- Joins the main pointer of a dial indicator to its shaft, and must come off again for service.
- Datum: the pointer's rear face. The pointer is 0.2 mm steel with a 1.6 mm hole in a 3.4 mm boss.
- Shaft: hardened steel, tapered 1:50 on diameter, 0.801 mm at its tip, which stands 0.8 mm in front of the datum.
- Space: a window 2.2 mm in front of the datum; a dial 1.8 mm behind it.
- When the plunger snaps back, the pointer's inertia puts about 4 N mm on the joint. It mustn't slip.
- The shaft's bearing allows no more than 30 N when the pointer is pushed on.
- 50,000 a year, indoors.

The joint is friction on the taper. Pushed on with 25 N at friction of 0.15, the bore presses on the shaft with about 25 / 0.16 = 156 N. That holds 156 x 0.15 x 0.4 = 9 N mm, twice the shock, and a pull frees it again.

The hub is turned from 4 mm bar in brass C260, soft enough to rivet. A 3.8 mm flange, 0.6 mm thick, backs the pointer's boss from the front and gives a tool something to push on. The 1.6 mm shank passes through the pointer and is closed behind it into a head 2.3 mm across and 0.3 mm thick.

The bore starts as a plain 0.8 mm hole. Riveting over a tapered pin opens it to 0.822 mm at the rear, so the taper costs no extra reaming. The front edge has a 0.2 mm chamfer.

The part in CadQuery (millimetres):

```python
"""Long hub."""

import cadquery as cq

HAND_SEAT = 0.8
HAND_TAPER = 1 / 50
LONG_HUB_D = 3.8
HUB_H = 0.6
HUB_CHAMFER = 0.2
HAND_T, HAND_HOLE, RIVET_D, RIVET_H = 0.2, 1.6, 2.3, 0.3


def hub_profile(d):
    """The hand lies on z = 0; the shank is riveted over behind it, on a pin that gives the bore its taper."""
    bore, shank, top = HAND_SEAT / 2, HAND_HOLE / 2, HAND_T + HUB_H
    mouth = bore + (top + RIVET_H) * HAND_TAPER / 2
    return [
        (mouth, -RIVET_H),
        (RIVET_D / 2, -RIVET_H),
        (RIVET_D / 2, 0),
        (shank, 0),
        (shank, HAND_T),
        (d / 2, HAND_T),
        (d / 2, top - HUB_CHAMFER),
        (d / 2 - HUB_CHAMFER, top),
        (bore, top),
    ]


profile = hub_profile(LONG_HUB_D)

result = cq.Workplane("XZ").polyline(profile).close().revolve(360, (0, 0), (0, 1))
```
